Air leaving a robot vacuum's fan must pass into its exhaust duct without leaking into the electronics. The fan's mouth is an opening 17 mm wide and 17.5 mm high, in a rim 20 mm wide and 22 mm high overall. The duct's flat inlet face stands parallel to it, 2.8 mm away, with an opening of the same width, at least 4 mm of face on both sides and 1.6 mm below. The fan sits on rubber and trembles slightly, and the duct is lowered into place beside it. Pressure is at most 2.7 kPa, with warm, fine dust. Provide the seal between them, 100,000 a year.

A soft seal keeps the fan's vibration out of the duct and takes up the tolerance between two parts mounted separately. Foam sheet does both at little force, and a steel-rule die cuts the frame in one stroke.

I use 4 mm foam. In the 2.8 mm gap it is squeezed by 30%, enough to close on a rim that is only 1.5 mm wide at the sides.

The opening is 17 × 17.5 mm, so nothing narrows the air's way. Outside, the frame measures 24 × 23.5 mm. It overlaps the fan's rim by 2 mm at each side, but its opening is flush with the fan's, so the rim's 1.5 mm sets the margin: a misplacement of 0.5 mm still leaves 1 mm of rim on the foam, and no leak opens. The frame is 3 to 3.5 mm wide, which keeps it stable while it is bonded to the duct. Below the opening, though, only 1.6 mm of the duct's face bears it, and 1.4 mm hangs free.

The free foam is 1.2 mm thicker than the gap. As the duct is lowered, the frame's bottom edge can catch on the fan and roll up, which would open a leak. So the duct goes in with a polished steel blade, 0.5 mm thick and 26 mm wide, that covers the whole frame. Its upper end is bent over the duct's top, where the fitter holds it and presses the foam to 2 mm. With the blade that makes 2.5 mm, 0.3 mm less than the gap. Soft foam pressed so far pushes back with up to about 10 kPa, or 2.6 N on the frame's 261 mm², which bends the blade's lower end by 0.1 mm. A blade of 0.2 mm would be 16 times as limp, and would bend away just where the foam catches. The blade is drawn out upward once the duct is screwed down.

The model, in FreeCAD:

```python
"""Outlet seal."""

import FreeCAD as App
import Part
from FreeCAD import Vector


def oblong(w, h, r, height):
    """Block centred on the z axis, standing on z = 0, with its upright edges rounded."""
    box = Part.makeBox(w, h, height, Vector(-w / 2, -h / 2, 0))
    upright = [e for e in box.Edges if e.BoundBox.ZLength > height / 2]
    return box.makeFillet(r, upright)


def seal(outer, inner):
    """Foam of 4, squeezed to 2.8."""
    return oblong(*outer, 3, 4).cut(oblong(*inner, 1.5, 4))


OUTLET_SEAL = ((24.0, 23.5), (17.0, 17.5))  # bonded to the duct; a blade holds it flat while the duct is lowered

result = seal(*OUTLET_SEAL)
Part.show(result)
```
